- Job: foot of a 178 kg welding robot. It carries the first joint and houses a rolling cable loop.
- Datum: floor, z = 0, on the joint's upright axis; the rear is −x.
- Floor plate: four M16 anchors on a 310 mm square, and two 12 mm dowels at x = 172, y = ±122.
- Joint: reducer face at z = 126, with a 50 mm pilot bore 6.6 deep, whose floor holds an O-ring to be squeezed to 1.6, and 18 M8 threads at radii 42 and 59, screwed from below. Its grease goes in from below through the middle, which an M10 × 1 plug shuts.
- Turret skirt: 323 across, its lower edge at z = 134, over a lip seal glued on the base's rim. The turret's stop tooth, 164 to 182 from the axis, hangs down to z = 124 and sweeps over the rear. To master the joint, an 8 mm pin drops through an ear on the turret's far side (+y) into the base, at radius 173.5 and 150° from +x.
- Cable loop: a 25 mm bundle at radius 128, lying from z = 22 upward on a 1.5 mm glide ring, which two M5 at radius 122 hold. It enters from a box at the rear plane x = −184, held by four M6 on 146 × 66, centred at z = 68, with an M6 earth screw midway between the two at y = −73.
- Crash stop: a steel tee with a foot 104 × 18 × 19 at z = 84 on the rear. Sideways blow about 27 kN.
- Loads: 2.2 kN m tipping, 1.5 kN m about the axis.
- Workshop air, 0 to 45 °C, some water. 300 a year.

The base must be stiff and hold a ring-shaped cable room, so I cast it in grey iron in sand, with one core for the ring and one for the hollow pedestal. Tipping over a corner puts 2.2/0.44 = 5 kN on one anchor, so stiffness rules and 7 mm walls are enough.

The foot is 375 mm square and stands on four corner pads, with the middle relieved by 4 mm so that it cannot rock on a hump there. Four pads can still rock on an uneven floor, so a gap under any pad is shimmed before its anchor is tightened. Two gussets flank each anchor. The pedestal is 164 across and open below, so the 18 screws are reached through it, and a 5 mm spigot on top centres the reducer.

A window 124 × 40 lets the cables in from the rear pad. The stop's foot sits in a fitted pocket, which takes the blow on its end: 27,000/(18 × 19) = 79 MPa. Four 9 mm holes drain the ring. Faces, spigot and pocket are milled, and the rest is painted.

CAD program (CadQuery, mm):

```python
"""Base."""

import math
import cadquery as cq

PITCH = {3: 0.5, 4: 0.7, 5: 0.8, 6: 1, 8: 1.25, 10: 1.5, 12: 1.75}
CLEAR = {3: 3.4, 4: 4.5, 5: 5.5, 6: 6.6, 8: 9, 10: 11, 12: 13.5}


def polar(r, angle, centre=(0, 0)):
    return centre[0] + r * math.cos(math.radians(angle)), centre[1] + r * math.sin(math.radians(angle))


def grid(w, h, centre=(0, 0)):
    return [(centre[0] + i * w / 2, centre[1] + j * h / 2) for i, j in ((-1, -1), (1, -1), (1, 1), (-1, 1))]


DRAFT, STOCK, LEAD_IN, PLAY = 1.2, 3, 0.6, 0.04  # degrees; machining stock; chamfer; what a spigot is under its bore
SLOPE = math.tan(math.radians(DRAFT))
MASTER_PIN = 8
CRANKS = (110, 230, 350)
MAIN_BOLTS = [polar(r, c + a) for c in CRANKS for r, a in ((59, -24), (59, -8), (59, 8), (59, 24), (42, -12), (42, 12))]
CARRIER_PILOT = 50
CARRIER_PILOT_H = 5
CARRIER_GRIP = 17

FOOT, FOOT_TOP, FOOT_PAD, FOOT_RELIEF, ANCHOR_SQUARE = 375, 18, 80, 4, 310
BASE_D, BASE_H, BASE_WALL, BASE_FLOOR = 320, 131, 7, 20
PEDESTAL_D, PEDESTAL_H = 164, 126
PEDESTAL_ROOF = PEDESTAL_H - CARRIER_GRIP - 2
RIB_OFFSET, RIB_W, RIB_TOP, RIB_END = 45, 9, 43, 212
BASE_PAD_X, BASE_PAD_W, BASE_PAD_H = -184, 204, 122
BASE_WINDOW_TOP = 62
J1_STOP_R = 173.5
J1_STOP_Z = 84
J1_STOP_T = 19.05
J1_STOP_FOOT = (104, 18)
J1_STOP_PLAY = 0.3
J1_STOP_FLOOR = (-J1_STOP_R + J1_STOP_T / 2, 0, J1_STOP_Z)
J1_MASTER_AT = polar(J1_STOP_R, 150)  # under an ear on the turret's far side


def outline(workplane, corners):
    """A closed wire through corners (x, y) or (x, y, radius)."""
    points = [cq.Vector(c[0], c[1]) for c in corners]
    bends = []
    for k, corner in enumerate(corners):
        if len(corner) < 3:
            bends.append([points[k]])
            continue
        r = corner[2]
        come = (points[k] - points[k - 1]).normalized()
        go = (points[(k + 1) % len(points)] - points[k]).normalized()
        half = come.getAngle(go) / 2
        run = r * math.tan(half)
        middle = points[k] + (go - come).normalized() * (r * (1 / math.cos(half) - 1))
        bends.append([points[k] - come * run, middle, points[k] + go * run])
    wire = workplane.moveTo(bends[-1][-1].x, bends[-1][-1].y)
    for bend in bends:
        wire = wire.lineTo(bend[0].x, bend[0].y)
        if len(bend) == 3:
            wire = wire.threePointArc(bend[1], bend[2])
    return wire.close()


def turned(profile):
    """A body of revolution about z, through corners (diameter, z) or (diameter, z, radius)."""
    section = outline(cq.Workplane("XZ"), [(p[0] / 2, *p[1:]) for p in profile])
    return section.revolve(360, (0, 0, 0), (0, 1, 0))


def rounded(w, h, r):
    return cq.Sketch().rect(w, h).vertices().fillet(r)


def rod(d, z0, z1, points=((0, 0),)):
    return cq.Workplane("XY", origin=(0, 0, z0)).pushPoints(list(points)).circle(d / 2).extrude(z1 - z0)


def blind(places, d, depth, core, end):
    """Stepped holes with a drill point, along the z of the places."""
    tool = (
        cq.Workplane("XZ")
        .polyline([(0, 0), (d / 2, 0), (d / 2, depth), (core / 2, depth), (core / 2, end), (0, end + 0.18 * core)])
        .close()
        .revolve(360, (0, 0, 0), (0, 1, 0))
        .val()
    )
    return places.eachpoint(lambda loc: tool.moved(loc), True)


def tapped(places, size, depth):
    # the tap drill goes two pitches further, and leaves its point
    return blind(places, size, depth, size - PITCH[size], depth + 2 * PITCH[size])


def mirrored(half):
    """The corners of an outline that is symmetric about y, from those of its right half."""
    return half + [(-x, y, r) for x, y, r in half[::-1]]


def base_skin():
    skin = (
        cq.Workplane("XY", origin=(0, 0, FOOT_RELIEF))
        .placeSketch(rounded(FOOT, FOOT, 22))
        .extrude(FOOT_TOP - FOOT_RELIEF, taper=DRAFT)
        .faces(">Z").edges().fillet(3)
    )
    pads = (
        cq.Workplane(cq.Plane(origin=(0, 0, FOOT_RELIEF), xDir=(1, 0, 0), normal=(0, 0, -1)))
        .pushPoints(grid(FOOT - FOOT_PAD - 2, FOOT - FOOT_PAD - 2))
        .placeSketch(rounded(FOOT_PAD, FOOT_PAD, 21))
        .extrude(FOOT_RELIEF + STOCK, taper=DRAFT)
    )
    foot_d = BASE_D + 2 * SLOPE * (BASE_H + STOCK - FOOT_TOP)
    drum = turned([
        (0, FOOT_TOP - 1), (foot_d + 20, FOOT_TOP - 1), (foot_d + 18, FOOT_TOP), (foot_d, FOOT_TOP, 7),
        (BASE_D, BASE_H + STOCK), (0, BASE_H + STOCK),
    ]).rotate((0, 0, 0), (0, 0, 1), 180)
    x0, x1 = BASE_PAD_X - 5, -110
    box_pad = (
        cq.Workplane("XY", origin=((x0 + x1) / 2, 0, FOOT_RELIEF))
        .placeSketch(rounded(x1 - x0, BASE_PAD_W, 6))
        .extrude(BASE_PAD_H - FOOT_RELIEF, taper=DRAFT)
        .faces(">Z").edges().fillet(3)
    )
    skin = skin.union(pads).union(drum).union(box_pad)

    # two gussets flank each anchor
    rib = (
        cq.Workplane("XY", origin=((140 + RIB_END) / 2, 0, FOOT_TOP - 1))
        .placeSketch(rounded(RIB_END - 140, RIB_W, 3))
        .extrude(RIB_TOP - FOOT_TOP + 1, taper=2)
    )
    rib = rib.cut(
        cq.Workplane("XZ")
        .polyline([(150, RIB_TOP + 1), (RIB_END + 1, FOOT_TOP), (RIB_END + 1, RIB_TOP + 1)])
        .close()
        .extrude(RIB_W, both=True)
    )
    for k in range(4):
        for side in (-1, 1):
            skin = skin.union(rib.translate((0, side * RIB_OFFSET, 0)).rotate((0, 0, 0), (0, 0, 1), 45 + 90 * k))
    return skin


def pedestal_room():
    inner, roof = PEDESTAL_D - 2 * BASE_WALL, PEDESTAL_ROOF
    return turned([(0, -24), (inner + 2, -24), (inner + 6, FOOT_RELIEF), (inner, roof, 6), (0, roof)])


def base_room():
    """The ring in which the harness rolls, and its window to the connector box."""
    wall, top = BASE_D - 2 * BASE_WALL, PEDESTAL_H + STOCK
    room = turned([
        (CARRIER_PILOT + 6, 160), (CARRIER_PILOT + 8, top), (PEDESTAL_D, top, 3), (PEDESTAL_D + 6, BASE_FLOOR, 10),
        (wall + 5, BASE_FLOOR, 8), (wall, BASE_H + STOCK + 1), (wall, 160),
    ])
    z0, z1 = BASE_FLOOR + 2, BASE_WINDOW_TOP
    window = (
        cq.Workplane("YZ", origin=(BASE_PAD_X - 12, 0, (z0 + z1) / 2))
        .placeSketch(rounded(124, z1 - z0, 10))
        .extrude(-125 - (BASE_PAD_X - 12))
    )
    return room.union(window)


def spigot_face(d, z):
    """Faces a hub over d, round the spigot that centres a cycloidal reducer's carrier."""
    pilot, h = CARRIER_PILOT - PLAY, CARRIER_PILOT_H
    return turned([
        (0, h), (pilot - 2 * LEAD_IN, h), (pilot, h - LEAD_IN), (pilot, 0), (d, 0), (d, 4 * h), (0, 4 * h),
    ]).translate((0, 0, z))


def j1_stop_pocket():
    """A slot for the tee's foot, and above it room for the post to bend."""
    x, y = (size / 2 + J1_STOP_PLAY for size in J1_STOP_FOOT)
    corners = mirrored([(x, -y, 8.5), (x, y, 8.5), (20, y, 1), (20, 14, 2), (66, 60, 8.5)])
    return outline(cq.Workplane("YZ", origin=J1_STOP_FLOOR), corners).extrude(-2 * J1_STOP_T)


base = base_skin().cut(base_room()).cut(pedestal_room())
base = base.cut(rod(2 * FOOT, -2 * STOCK, 0)).cut(rod(2 * FOOT, BASE_H, BASE_H + 2 * STOCK))
base = base.cut(spigot_face(PEDESTAL_D + 20, PEDESTAL_H))
base = base.cut(
    cq.Workplane("XY", origin=(BASE_PAD_X - 10, -FOOT, -1)).box(10, 2 * FOOT, BASE_H + 1, centered=False)
)
base = base.cut(j1_stop_pocket())

# for M16 anchors
anchors = grid(ANCHOR_SQUARE, ANCHOR_SQUARE)
base = base.cut(rod(18, 0, FOOT_TOP - 2, anchors)).cut(rod(36, FOOT_TOP - 2, FOOT_TOP + 1, anchors))

# foot dowels
base = base.cut(rod(12, 0, FOOT_TOP, [(172, -122), (172, 122)]))

# connector box and earth threads
box_face = cq.Workplane("YZ", origin=(BASE_PAD_X, 0, 0))
base = base.cut(tapped(box_face.pushPoints(grid(146, 66, (0, 68)) + [(-73, 68)]), 6, 12))

# J1 stop threads
base = base.cut(tapped(cq.Workplane("YZ", origin=J1_STOP_FLOOR).pushPoints([(-42, 0), (42, 0)]), 6, 9))

# J1 master pin
master = cq.Workplane(cq.Plane(origin=(*J1_MASTER_AT, BASE_PAD_H), xDir=(1, 0, 0), normal=(0, 0, -1)))
base = base.cut(blind(master.pushPoints([(0, 0)]), MASTER_PIN, 12, MASTER_PIN - 0.2, 14.5))

# carrier screws, with the reducer seated face down
carrier = [(x, -y) for x, y in MAIN_BOLTS]
seat = PEDESTAL_H - CARRIER_GRIP
base = base.cut(rod(CLEAR[8], seat, PEDESTAL_H, carrier)).cut(rod(14.5, seat - 3, seat, carrier))

# glide threads, grease port and drains
base = base.cut(rod(5, FOOT_RELIEF, BASE_FLOOR, [polar(122, a) for a in (195, 235)]))
base = base.cut(rod(10, PEDESTAL_ROOF, PEDESTAL_H + CARRIER_PILOT_H))
base = base.cut(rod(9, FOOT_RELIEF, BASE_FLOOR, [polar(100, a) for a in (0, 90, 180, 270)]))

result = base
```
